Battery and electronics housing of a survey boat; ten a year, IP67, outdoors. Datum: centre of underside, x aft, y starboard, z up, mm.

- Feet: M4 from below, x ±114, y ±92/±108.
- Tray: 244 × 250, underside z 10; M3 at (±81.5, ±28/±100), (±35, ±119.5). Fins 130 × 170 hang through the floor. Seal 4 × 3, midline 144 × 225.
- Lid: 11 high; tongue 3.6 wide, 2.1 below rim amid bow and stern, 2.5 at the corners, 3.0 amid port and starboard, midline 266 square, on 3 × 5 sponge.
- Latches, 30 N: stern y ±87, bow ±70; screws ±3.5, 21 below rim.
- A tube crosses, its underside at z 74.
- Bow sockets: 21 at y ±105, z 35; 17 at ±35, z 37. Sides: 17 at x 93, z 37.
- Starboard, z 37: 16 mm switches x −100/40; M12 vent x −45.
- Stern: M12 gland y 0, z 34; antenna jacks gripping 7 mm, y ±62, z 34 and ±112, z 37; M3 y ±21, z 27 and ±40, z 12/30.
- Antenna tips, 148 above jacks: 20 N.

Ten a year and this many openings suit a filament print. ASA stands sunlight. It is printed on its floor, then sealed with epoxy and painted, because printed walls may seep.

The walls are 268 mm square and 2 mm thick, with the rim at 60 mm, so the lid's top at 71 mm passes under the tube. A thicker band stiffens the rim and holds a 4.6 × 5.5 mm groove. Before anything bends, the tongue enters the 5 mm sponge by 1.6 mm amid bow and stern, 2.0 mm at the corners and 2.5 mm amid the other two sides.

The floor has a 135 × 216 mm window for the fins. A curb round it seats the tray, and its 2.2 mm groove squeezes the 3 mm sponge by 27%. Ribs tie the tray's posts to the walls.

Behind the antenna jacks the wall grows to 7 mm, because a knock there pulls across the layers. Pads behind the latches keep their screw holes blind, so no screw opens a leak.

CAD program (FreeCAD, mm):

```python
"""Main box."""

import math
import FreeCAD as App
import Part
from FreeCAD import Vector

PLAY = 0.3  # a printed hole over the socket that it takes
CROSS_X = (-245, 210, 504)
BOX = (268, 268, 60, 5)
BOX_X, BOX_Z = (CROSS_X[1] + CROSS_X[2]) / 2, 80
BOX_WALL = 2
BAND_OUT = 3
BAND_IN = 3
BAND_H = 8
GROOVE_W = 4.6
GROOVE_DEPTH = 5.5
LATCH_FOOT = 1.5
GUARD_X, GUARD_T, GUARD_OUT, GUARD_H = 12.5, 2, 9, 22  # ribs on both sides of a latch
LID_LIP, PAD_DEPTH = 10, 10.5  # the lip stiffens a lid's unlatched sides; pads and ribs keep screw holes blind
FOOT_Y = 100
FOOT_REACH = 33
FOOT_SCREW_Y = 8
PLUG_Z = 37
BOW_PLUGS = (-105, -35, 35, 105)
SIDE_PLUG_X = 93
THRUSTER_PLUG_Z = 35
CONNECTORS = {  # SP series: size, pins, their diameter, amperes a pin. A plug fits only the socket of its own circuit
    "Thruster": (21, 3, 3, 30), "Supply": (17, 2, 1.5, 10), "Data": (17, 4, 1, 5), "Sounder": (17, 7, 1, 5), "Dome": (17, 10, 0.7, 3),
}
CIRCUITS = ("Thruster", "Supply", "Data", "Thruster", "Sounder", "Dome")  # the bow wall from port, then the port and the starboard wall
TRAY_Z = 10
TRAY_SEAL, CURB_W, TRAY_GROOVE = (144, 225, 0, 12), GROOVE_W + 2 * BOX_WALL, 2.2  # the gasket's middle line, on a curb; the tray seats on the curb and squeezes the sponge 27%
TRAY_HOLES = [(x * 81.5, y) for x in (-1, 1) for y in (-100, -28, 28, 100)] + [(x, y * 119.5) for x in (-35, 35) for y in (-1, 1)]
RIB_T = 2
RIB_TOP = 7.5
BAR_ARM_Y = 40
CUP_Z = 92
CUP_FOOT_H = 30
ROD_Y, COAX_Y, STERN_GLAND_Z = 112, 62, 34
JACK_WALL = 7
JACK_HOLE = 6.6
INSERT = {3: 5, 4: 6, 5: 6}  # length
PILOT = 2.3  # for a 2.9 tapping screw
UP, DOWN = Vector(0, 0, 1), Vector(0, 0, -1)
AFT, FORE, STARBOARD, PORT = Vector(1, 0, 0), Vector(-1, 0, 0), Vector(0, 1, 0), Vector(0, -1, 0)
SIDES = (-1, 1)


def pos(x, y, z):
    return App.Placement(Vector(x, y, z), App.Rotation())


def facing(point, x_dir, way):
    return App.Placement(point, App.Rotation(x_dir, way.cross(x_dir), way, "ZXY"))


def seat(x, y, z, way=UP):
    return facing(Vector(x, y, z), AFT, way)


def sunk(seats, depth):
    return [s * pos(0, 0, -depth) for s in seats]


def behind(seats, depth):
    """The seats on the far face of a wall of that depth."""
    return [s * App.Placement(Vector(0, 0, 0), App.Rotation(Vector(1, 0, 0), 180)) for s in sunk(seats, depth)]


def wall_seat(box, way, along, z):
    """A seat on a box's wall; its y points up."""
    x, y = (way.x * box[0] / 2, along) if way.x else (along, way.y * box[1] / 2)
    return facing(Vector(x, y, z), Vector(-way.y, way.x, 0), way)


BOX_FEET = [seat(x * (CROSS_X[2] - FOOT_REACH - BOX_X), y * FOOT_Y + k * FOOT_SCREW_Y, 0, DOWN) for x in SIDES for y in SIDES for k in SIDES]
SOCKETS = [wall_seat(BOX, FORE, y, THRUSTER_PLUG_Z if kind == "Thruster" else PLUG_Z) for y, kind in zip(BOW_PLUGS, CIRCUITS)]
SOCKETS += [wall_seat(BOX, way, SIDE_PLUG_X, PLUG_Z) for way in (PORT, STARBOARD)]
ROD_JACKS = [wall_seat(BOX, AFT, s * ROD_Y, PLUG_Z) for s in SIDES]
COAX_JACKS = [wall_seat(BOX, AFT, s * COAX_Y, STERN_GLAND_Z) for s in SIDES]
STERN_GLAND = wall_seat(BOX, AFT, 0, STERN_GLAND_Z)
SWITCH_SEAT, STOP_SEAT, VENT_SEAT = (wall_seat(BOX, STARBOARD, x, PLUG_Z) for x in (-100, 40, -45))
ARM_INSERTS = [wall_seat(BOX, AFT, s * BAR_ARM_Y, z) for s in SIDES for z in (12, 30)]
CUP_INSERTS = [wall_seat(BOX, AFT, s * 21, CUP_Z - BOX_Z + CUP_FOOT_H / 2) for s in SIDES]
BOX_LATCHES = [wall_seat(BOX, way, s * y, BOX[2]) for way, y in ((AFT, 87), (FORE, 70)) for s in SIDES]
LATCH_SCREWS = [pos(x * 3.5, -21, LATCH_FOOT) for x in SIDES]


def cylinders(seats, d, depth):
    """Cylinders from the seats down into the material."""
    return [Part.makeCylinder(d / 2, depth, s.Base, s.Rotation.multVec(DOWN)) for s in seats]


def insert_holes(seats, size, extra=2):
    return cylinders(seats, size + 1, INSERT[size] + extra)


def block(xs, ys, zs, at):
    box = Part.makeBox(xs[1] - xs[0], ys[1] - ys[0], zs[1] - zs[0], Vector(xs[0], ys[0], zs[0]))
    return box.transformed(at.toMatrix())


def slab(points, width, at, x=0):
    """A plate with a profile in the seat's YZ plane, its middle at x."""
    corners = [Vector(x - width / 2, y, z) for y, z in points]
    face = Part.Face(Part.makePolygon(corners + corners[:1]))
    return face.extrude(Vector(width, 0, 0)).transformed(at.toMatrix())


def rounded(length, width, corner, z=0):
    arcs = []
    for start, x, y in ((0, 1, 1), (90, -1, 1), (180, -1, -1), (270, 1, -1)):
        centre = Vector(x * (length / 2 - corner), y * (width / 2 - corner), z)
        angles = [math.radians(start + a) for a in (0, 45, 90)]
        arcs.append([centre + Vector(corner * math.cos(a), corner * math.sin(a), 0) for a in angles])
    edges = []
    for arc, following in zip(arcs, arcs[1:] + arcs[:1]):
        edges.append(Part.Arc(*arc).toShape())
        edges.append(Part.LineSegment(arc[2], following[0]).toShape())
    return Part.Wire(edges)


def grown(box, by, z):
    """The outline of a box's wall, moved outward."""
    return rounded(box[0] + 2 * by, box[1] + 2 * by, max(box[3] + by, 1), z)


def plate(box, by, z, height):
    return Part.Face(grown(box, by, z)).extrude(Vector(0, 0, height))


def groove(box, line, z, depth):
    """A gasket's groove, from z down."""
    outer = plate(box, line + GROOVE_W / 2, z - depth, depth)
    return outer.cut(plate(box, line - GROOVE_W / 2, z - depth, depth))


GASKET_LINE = (BAND_OUT - BOX_WALL - BAND_IN) / 2


def box_shell(box):
    """An open box with a band round its rim."""
    rim, band = box[2], box[2] - BAND_H
    outside = Part.makeLoft([grown(box, 0, band - BAND_OUT), grown(box, BAND_OUT, band), grown(box, BAND_OUT, rim)], True, True)
    inside = Part.makeLoft([grown(box, -BOX_WALL, BOX_WALL), grown(box, -BOX_WALL, band - BAND_IN),
                            grown(box, -BOX_WALL - BAND_IN, band + 1), grown(box, -BOX_WALL - BAND_IN, rim)], True, True)
    return plate(box, 0, 0, rim).fuse(outside).removeSplitter().cut(inside)


def guard_ribs(latch):
    profile = [(0, -1), (0, GUARD_OUT), (-GUARD_H, GUARD_OUT), (-GUARD_H - GUARD_OUT - 1, -1)]
    return [slab(profile, GUARD_T, latch, x * GUARD_X) for x in SIDES]


def wall_pad(place, width):
    """A pad inside a wall that keeps a screw hole blind; its underside slopes."""
    return slab([(4, -1), (4, -PAD_DEPTH), (-4, -PAD_DEPTH), (-3 - PAD_DEPTH, -1)], width, place)


added, removed = [], []

for latch in BOX_LATCHES:
    added += guard_ribs(latch)
    added.append(wall_pad(latch * pos(0, LATCH_SCREWS[0].Base.y, 0), 15))
    removed += cylinders(sunk([latch * s for s in LATCH_SCREWS], LATCH_FOOT), PILOT, PAD_DEPTH - BOX_WALL)
removed.append(groove(BOX, GASKET_LINE, BOX[2], GROOVE_DEPTH))

added += cylinders(behind(BOX_FEET, 9), 11, 8)
band, top = -BOX_WALL - BAND_IN, BOX[2] - LID_LIP - 1.5


def rib(depth, y0, y1):
    profile = [(1, -1.5), (1, -depth), (top - depth - band, -depth), (top, band), (BOX[2] - BAND_H + 1, band), (BOX[2] - BAND_H + 1, -1.5)]
    return slab(profile, abs(y1 - y0), wall_seat(BOX, AFT, (y0 + y1) / 2, 0))


for place in ARM_INSERTS[::2] + CUP_INSERTS:  # ribs from floor to band carry the stern fittings; those of the rod antennas run into the corners
    added.append(rib(PAD_DEPTH, place.Base.y - 5, place.Base.y + 5))
for s in SIDES:
    added.append(rib(JACK_WALL, s * (COAX_Y - 7), s * (COAX_Y + 7)))
    added.append(rib(JACK_WALL, s * (ROD_Y - 12), s * (BOX[1] / 2 - BOX_WALL + 0.2)))

posts, inside = [seat(x, y, TRAY_Z) for x, y in TRAY_HOLES], BOX[0] / 2 - 1
added.append(plate(TRAY_SEAL, CURB_W / 2, 1, TRAY_Z - 1))
added += cylinders(posts, 9, TRAY_Z - 1)
for x, y in TRAY_HOLES:  # a rib ties each post to a wall; a gap in it lets water reach the leak sensor
    if abs(y) < TRAY_SEAL[1] / 2:
        way, along, start = Vector(math.copysign(1, x), 0, 0), y, abs(x)
    else:
        way, along, start = Vector(0, math.copysign(1, y), 0), x, abs(y)
    wall = wall_seat(BOX, way, along, 0)
    added.append(block((-RIB_T / 2, RIB_T / 2), (1, RIB_TOP), (start - inside - 1, -1), wall))
    removed.append(block((-RIB_T, RIB_T), (BOX_WALL, BOX_WALL + 2), (-BOX_WALL - 5, -BOX_WALL - 2), wall))
removed.append(plate(TRAY_SEAL, -CURB_W / 2, 0, TRAY_Z))  # the window in the floor
removed.append(groove(TRAY_SEAL, 0, TRAY_Z, TRAY_GROOVE))
removed += insert_holes(BOX_FEET, 4, 1)
removed += insert_holes(posts, 3)
removed += insert_holes(ARM_INSERTS + CUP_INSERTS, 3, 1.5)
removed += cylinders(ROD_JACKS + COAX_JACKS, JACK_HOLE, JACK_WALL)  # SMA jacks
for place, kind in zip(SOCKETS, CIRCUITS):
    removed += cylinders([place], CONNECTORS[kind][0] + PLAY, BOX_WALL)  # SP17 and SP21 sockets
for seats, d in (([STERN_GLAND, VENT_SEAT], 12.3), ([SWITCH_SEAT, STOP_SEAT], 16.3)):
    removed += cylinders(seats, d, BOX_WALL)  # M12 gland and vent, 16 mm switches

part = box_shell(BOX).multiFuse(added).removeSplitter()
result = part.cut(removed).removeSplitter()
Part.show(result)
```
